Sliding in a 16 H5 aluminium bore, this valve keeps a steering pump's flow constant by spilling surplus oil into a 10 mm bypass hole, and it houses the relief valve. Measured from the stop at its nose, the bypass spans 11.5 to 21.5 mm and the far stop is at 38; the valve needs 6 mm of travel, delivery oil at up to 95 bar surrounds its nose end, and a spring of 13.5 mm outside diameter pushes on its tail, where the pressure is about 2 bar lower. From the tail, a relief seat screws in (M8 x 1, 8.5 mm deep), and its ball, guide and spring, 6.4 mm wide, need room to 30 mm depth; what they release must reach the bypass in every position, with oil from -40 to 120 °C and 20,000 valves a year.

The stops and the travel fix the length at 32 mm. The metering edge is 10.5 mm from the nose, so at rest it covers the bypass by 1 mm, and at full travel it opens half the hole. Ahead of the edge the spool is only 11.5 mm thick, to give the oil room.

Behind the metering land a waist runs from 15 to 21 mm from the nose. It faces the bypass at rest and still overlaps it by 0.5 mm at full travel, so the 2.5 mm cross hole drilled there always vents the relief valve.

The lands need a close, lasting fit: case-hardened 16MnCr5, turned, drilled, then ground to 15.985 mm, for 0.012 to 0.026 mm of play. Two grooves in the 11 mm rear land balance the pressure round it. The 7 mm bore ends 2 mm short of the nose.

The part in CadQuery (millimetres):

```python
"""Spool. The rear land leaks 0.6 L/min at most at 120 C and 90 bar; the 1.5 mm hole that leads outlet oil to the spring's room at its tail feeds 1.6 before the bypass opens."""

import cadquery as cq

VALVE_D = 16
SPOOL_L = 32
SPOOL_WAIST_D = 11.5
SPOOL_WAIST = (11, 17)
SPOOL_EDGE = 21.5
SPOOL_PLAY = 0.015  # 0.012 to 0.026 in its H5 bore, and 0.015 more at 120 C
SPOOL_BORE, SPOOL_DEPTH, SPOOL_MOUTH, VENT_D, VENT_Z, BALANCE_Z, BALANCE_W = 7, 30, (8.2, 3), 2.5, 12.5, (3.5, 7), 0.5
SEAT_M = 8
SEAT_L = 9


def spool_profile(stock=0.0):
    """From the tail to the nose: rear land, waist, metering land, stem."""
    land, waist_r, (w0, w1) = (VALVE_D - SPOOL_PLAY) / 2 + stock, SPOOL_WAIST_D / 2, SPOOL_WAIST
    return [(land - 0.3, 0), (land, 0.3), (land, w0), (waist_r, w0), (waist_r, w1), (land, w1), (land, SPOOL_EDGE), (waist_r, SPOOL_EDGE), (waist_r, SPOOL_L - 1), (waist_r - 1, SPOOL_L)]


root = VALVE_D / 2 - BALANCE_W
part = (
    cq.Workplane("XZ")
    .polyline([(0, 0), *spool_profile(), (0, SPOOL_L)])
    .close()
    .revolve(360, (0, 0, 0), (0, 1, 0))
)
for z in BALANCE_Z:  # pressure-balancing grooves
    part = part.cut(cq.Workplane("XY", origin=(0, 0, z)).circle(VALVE_D).circle(root).extrude(BALANCE_W))

part = part.cut(cq.Workplane("XY").circle(SPOOL_BORE / 2).extrude(SPOOL_DEPTH))
part = part.cut(cq.Workplane("XY").circle(SEAT_M / 2).extrude(SEAT_L + 2))
part = part.cut(cq.Workplane("XY").circle(SPOOL_MOUTH[0] / 2).extrude(SPOOL_MOUTH[1]))  # clears the seat's run-out
part = part.cut(cq.Workplane("YZ", origin=(0, 0, VENT_Z)).circle(VENT_D / 2).extrude(VALVE_D / 2, both=True))

result = part
```
